A pruner's blade closes on this piece, which lies in a groove of the cast lower jaw. It must back the whole edge without blunting it, and go in without tools or glue.

All places from the lever's pivot, X rearward, Y up, mm:
- Edge when shut: radius 41.2 about (-31.3, 46.5), from X -56 to -5; it may arrive 0.7 off centre either way, with 1.1 kN.
- Jaw's lips: radius 40.3 about the same centre.
- Groove: 3.4 wide at its deepest place, widening upward from there with 1° draft a side, corners 0.8; floor through (-57.2, 11), (-45, 2.3), (-31, -3.5), (-19, -6), (-12, -6.5).
- Heel of the groove: 3.8 wide at its deepest place, 1° draft; floor (-15, 5), (-7, 12), (-5, 12).
- Window in the far wall: 4.6 long, 3 high, top edge centred at (-18, -3.3).

Wet, sappy work. Yearly need: 100,000.

The edge must land on something softer than itself that doesn't swell in the wet, so the bed is moulded in acetal. It fills the groove with 0.3 mm of play in width and stands on its floor, and its face is flush with the jaw's lips.

A groove in the face takes the edge. Its floor lies on the edge's own radius, 0.9 mm deep and 1 mm wide. Sides at 25° open it to 1.8 mm, so a blade 0.7 mm off centre is still caught.

For fastening, two slits free an arm 4 mm wide and 7.5 mm long, thinned to half the bed's width. Its 0.6 mm barb has a 1.7 mm lead-in and snaps into the jaw's window. Bending it in by its full height strains the arm by about 1.5 x 1.65 x 0.6 / 7.5² = 2.6%, which acetal takes for a moment.

A hard squeeze on empty jaws will score the groove's floor.

The model, in CadQuery:

```python
"""Anvil bed. Stands on the floor of the jaw's groove and backs the edge from its point to its heel."""

from math import radians, tan
import cadquery as cq

BLADE_AT = cq.Vector(8.6, 25.5)
FRAME_W = 18
JAW_W = 12.5
CORE_REACH = 70  # the blank is drawn up to this height, then cut down to the bed's face
BED_GROOVE = cq.Workplane.spline, [(-57.2, 11), (-45, 2.3), (-31, -3.5), (-19, -6), (-12, -6.5)], 3.4, 1, 0.8
BED_HEEL = cq.Workplane.polyline, [(-15, 5), (-7, 12), (-5, 12)], 3.8, 1, 0.8
CATCH_AT = cq.Vector(-18, -3.3)
BED_PLAY = 0.3
ARM_LENGTH, ARM_W, ARM_SLIT = 7.5, 4, 1.2
BARB_W, BARB_LENGTH, BARB_HEIGHT = 3, 1.7, 0.6
KERF_W, KERF_DEPTH, KERF_ANGLE = 1, 0.9, 25  # the groove in the bed's face, on whose floor the edge lands
EDGE_CENTRE = cq.Vector(-39.9, 21)
EDGE_R = 41.2


def slope(angle):
    return tan(radians(angle))


def core(curve, line, width, draft, radius):
    """A drafted room that opens upward from its line."""
    deepest, reach, lean = min(y for _, y in line) - 0.5, CORE_REACH, slope(draft)
    (x0, y0), (x1, y1) = line[0], line[-1]
    mouth = width / 2 + (reach - deepest) * lean
    section = (
        cq.Workplane("YZ")
        .polyline([(deepest, -width / 2), (reach, -mouth), (reach, mouth), (deepest, width / 2)])
        .close()
        .extrude(3 * CORE_REACH, both=True)
    )
    return (
        curve(cq.Workplane("XY"), line)
        .polyline(
            [(x1 + (reach - y1) * lean, reach), (x0 - (reach - y0) * lean, reach)],
            includeCurrent=True,
        )
        .close()
        .extrude(FRAME_W, both=True)
        .intersect(section)
        .edges("not (|Z or >Y)")
        .fillet(radius)
    )


def bed_face():
    """All that lies above the bed, whose face is flush with the jaw's lips and grooved for the edge."""
    face, mouth = EDGE_R - KERF_DEPTH, KERF_W / 2 + KERF_DEPTH * slope(KERF_ANGLE)
    half = [(0, JAW_W / 2), (face, JAW_W / 2), (face, mouth), (EDGE_R, KERF_W / 2)]
    return (
        cq.Workplane("XZ")
        .polyline([*half, *[(r, -z) for r, z in reversed(half)]])
        .close()
        .revolve(360, (0, 0, 0), (0, 1, 0))
        .translate(BLADE_AT + EDGE_CENTRE)
    )


_, (*_, (_, deepest)), groove, lean, _ = BED_GROOVE
barb = CATCH_AT - cq.Vector(0, BED_PLAY)
far_face = (BED_PLAY - groove) / 2 - (barb.y - deepest) * slope(lean)

groove_part, heel_part = [
    core(curve, [*floor, (rear - BED_PLAY, low)], width - BED_PLAY, draft, radius)
    for curve, (*floor, (rear, low)), width, draft, radius in (BED_GROOVE, BED_HEEL)
]
slits = (
    cq.Workplane("XY", origin=barb)
    .rarray(ARM_W + ARM_SLIT, 1, 2, 1)
    .box(ARM_SLIT, 2 * ARM_LENGTH, 2 * JAW_W)
    .edges("|Z")
    .fillet(0.5)
)
arm_room = cq.Workplane("XY", origin=barb).rect(ARM_W + ARM_SLIT, 2 * ARM_LENGTH).extrude(JAW_W)
catch = (
    cq.Workplane("YZ", origin=(barb.x, barb.y, far_face))
    .polyline([(0, -BARB_HEIGHT), (0, 0.1), (-BARB_LENGTH, 0.1)])
    .close()
    .extrude(BARB_W / 2, both=True)
)

result = groove_part.union(heel_part).cut(bed_face()).cut(slits).cut(arm_room).union(catch)
```
